One of two fingers that hold a ring from inside its 277 mm bore, this piece bolts to the lower jaw of an air gripper on a robot. With x along the tool axis from the flange and z across it, jaws closed, the jaw offers a side face from x = 72.5 to 88 mm and z = −5 to −31 mm, with M5 threads at x = 80 mm, z = −12 and −24 mm; the gripper's body behind it reaches forward to x = 70 mm and outward to z = −44 mm; the finger's bare tip ends at x = 140, z = −72 mm, points 42° outward from the tool axis, and takes a rubber grip 52 mm deep for an 18 × 12 mm bar. The jaw moves 6 mm outward and presses with 150 N, the ring's near end needs a stop at x = 62 mm on this side, between z = −85 and −100 mm, and 1,500 fingers are used yearly.

Tip, stop and jaw face lie in one plane, so one laser-cut profile in 12 mm 6061-T6 serves all three. The plate's thickness and the 18 mm tip fit the rubber grip directly.

From the jaw, one arm slants forward into the bore. The grip's corner touches at about x = 134 mm, 36 mm from the arm's root: 150 × 36 / 648 mm³ = 8 MPa. A second arm runs back from the jaw and then outward to z = −102 mm. Its front edge, 14 mm wide behind, catches the ring's end at x = 62 mm and limits how far the hand enters.

Two M5 screws, 12 mm apart, resist the turning moment with 150 × 54 / 12 = 675 N each, within what their clamping friction holds. Their holes are drilled in a jig. The finger is then tumbled and anodised.

The part in OpenSCAD (millimetres):

```openscad
// Short finger, drawn flat: x is the brief's x, y is its z, and the face at z = 12 lies on the jaw.

$fn = 96;
eps = 0.01;

clearance = 5.5;  // M5
corner = 2;

finger_thick = 12;
jaw_holes = [[80, 12], [80, 24]];
short_tip = [[140, -72], -42];
tip_half = 9;

function polar(r, angle) = r * [cos(angle), sin(angle)];

// The four corners of a straight tip.
function tip(end, angle, length = 62) = [
    for (p = [[-length, -tip_half], [0, -tip_half], [0, tip_half], [-length, tip_half]])
        end + polar(p[0], angle) + polar(p[1], angle + 90)
];

short_finger = [
    [89, -5], [73, -5], [73, -50], [44, -54], [48, -102], [62, -102],
    [60, -66], [84, -62], [86, -40],
    each tip(short_tip[0], short_tip[1], 56),
    [92, -17]
];

// Rounds the outer corners, then the inner ones.
module rounded(r) {
    offset(r = -r) offset(delta = r)
        offset(r = r) offset(delta = -r)
            children();
}

module finger_holes(points, side) {
    for (p = points)
        translate([p[0], side * p[1], -eps])
            cylinder(d = clearance, h = finger_thick + 2 * eps);
}

difference() {
    linear_extrude(height = finger_thick)
        rounded(corner)
            polygon(short_finger);
    finger_holes(jaw_holes, -1);
}
```
